The rear part of a drone's nose encloses a computer and carries the camera lid. Datum: the middle of its open front, y to the rear; mm.
- Lid: 160 x 98 outside, 5 mm corners, with four M3 screws at (±72, ±41) and a gasket 2 wide.
- Deck below, at z -49: M3 bolts from beneath at x ±48, y 38 and 67. The deck begins at y 24.
- Heat bridge inside: two 2.9 tapping screws at (±62, 0), on faces at y 62.
- Heat sinks on both sides: pads 36 long and 42 high reach in at y 37, z 0.
- Three M12 cable glands must open downward, ahead of the deck.
- The battery begins at y 85, and the hatch that lies on the deck at y 79.
- The whole nose weighs 0.57 kg; landings bring 10 g.
- Salt spray outside, dry inside, with pressure balanced. 120 a year.

Bosses, openings and a deep cavity in one thin shell suit powder printing in PA12, and 120 a year would not pay for a mould.

The box is 160 x 98 mm and 78 mm deep, so it ends 7 mm short of the battery and 1 mm short of the hatch, and can't grow to the rear. Walls are 2 mm, which also gives the gasket its full width at the rim.

Screws that hold the lid and the nose itself get brass inserts. The lid's sit in corner blocks joined to two walls. The deck's sit in 9 mm round bosses on the floor, where four bolts share 56 N in a hard landing. The bridge's screws cut their own thread in posts from the back wall.

The side openings are 0.6 mm larger than the pads. The glands stand in a row at y 13, so their bodies clear the deck's edge and the cables leave downward, where water drips off. A 4 mm breather hole in the back wall lies behind a membrane.

The part in build123d (millimetres):

```python
"""Nose box."""

from build123d import *

LARGE_PILOT = 2.3
UP = (Align.CENTER, Align.CENTER, Align.MIN)
DOWN = (Align.CENTER, Align.CENTER, Align.MAX)


def four(x, y, cx=0, cy=0):
    return [(cx + x, cy + y), (cx - x, cy + y), (cx - x, cy - y), (cx + x, cy - y)]


TONGUE_POST = (48, 162)
NOSE_W, NOSE_H, NOSE_L, NOSE_WALL, NOSE_CORNER, NOSE_SEAM = 160, 98, 78, 2, 5, -200
LID_SCREWS = four(72, 41)
NOSE_BOLTS = [(s * TONGUE_POST[0], y) for s in (1, -1) for y in (-133, -TONGUE_POST[1])]
SINK_Y = 37
SINK_PAD = (36, 42)
BRIDGE_BACK = 62
BRIDGE_SCREWS = [(62, 0), (-62, 0)]
GLANDS, GLAND_Y, NOSE_VENT = (-4, 30, 58), 13, (60, -30)


def across(y, x=0, z=0):
    """A plane square to the aircraft's length, facing forward."""
    return Plane(origin=(x, y, z), x_dir=(1, 0, 0), z_dir=(0, -1, 0))


def flank(side):
    """The nose's side wall, facing out, at the middle of its heat sink."""
    return Plane(origin=(side * NOSE_W / 2, SINK_Y, 0), x_dir=(0, side, 0), z_dir=(side, 0, 0))


floor = Plane(origin=(0, -NOSE_SEAM, -NOSE_H / 2))
with BuildPart() as box:
    with BuildSketch(across(0)):
        RectangleRounded(NOSE_W, NOSE_H, NOSE_CORNER)
    extrude(amount=-NOSE_L)
    fillet(box.edges().group_by(Axis.Y)[-1], 3)
    with BuildSketch(across(0)) as room:
        RectangleRounded(NOSE_W - 2 * NOSE_WALL, NOSE_H - 2 * NOSE_WALL, NOSE_CORNER - NOSE_WALL)
    extrude(amount=NOSE_WALL - NOSE_L, mode=Mode.SUBTRACT)
    with BuildSketch(across(0)), Locations(*[(x * 73.5 / 72, z * 42.5 / 41) for x, z in LID_SCREWS]):
        RectangleRounded(11, 11, 4)
    extrude(amount=-12)
    with Locations(across(0)), Locations(*LID_SCREWS):
        CounterBoreHole(1.6, 2, 6, 10)
    with Locations(floor), Locations(*NOSE_BOLTS):
        Cylinder(4.5, 12, align=UP)
        Cylinder(2, 6, align=UP, mode=Mode.SUBTRACT)
        Cylinder(1.6, 10, align=UP, mode=Mode.SUBTRACT)
    with Locations(*[across(BRIDGE_BACK, x, z) for x, z in BRIDGE_SCREWS]):
        Cylinder(4, NOSE_L - BRIDGE_BACK - 1, align=DOWN)
        Hole(LARGE_PILOT / 2, 9)
    with Locations(*[(x, GLAND_Y, -NOSE_H / 2) for x in GLANDS]):
        Cylinder(6.15, NOSE_WALL, align=UP, mode=Mode.SUBTRACT)
    for side in (1, -1):
        with BuildSketch(flank(side)):
            RectangleRounded(SINK_PAD[0] + 0.6, SINK_PAD[1] + 0.6, 3)
        extrude(amount=-NOSE_WALL, mode=Mode.SUBTRACT)
    with Locations(across(NOSE_L - NOSE_WALL, *NOSE_VENT)):  # breather behind the membrane
        Hole(2, NOSE_WALL)

result = box.part
```
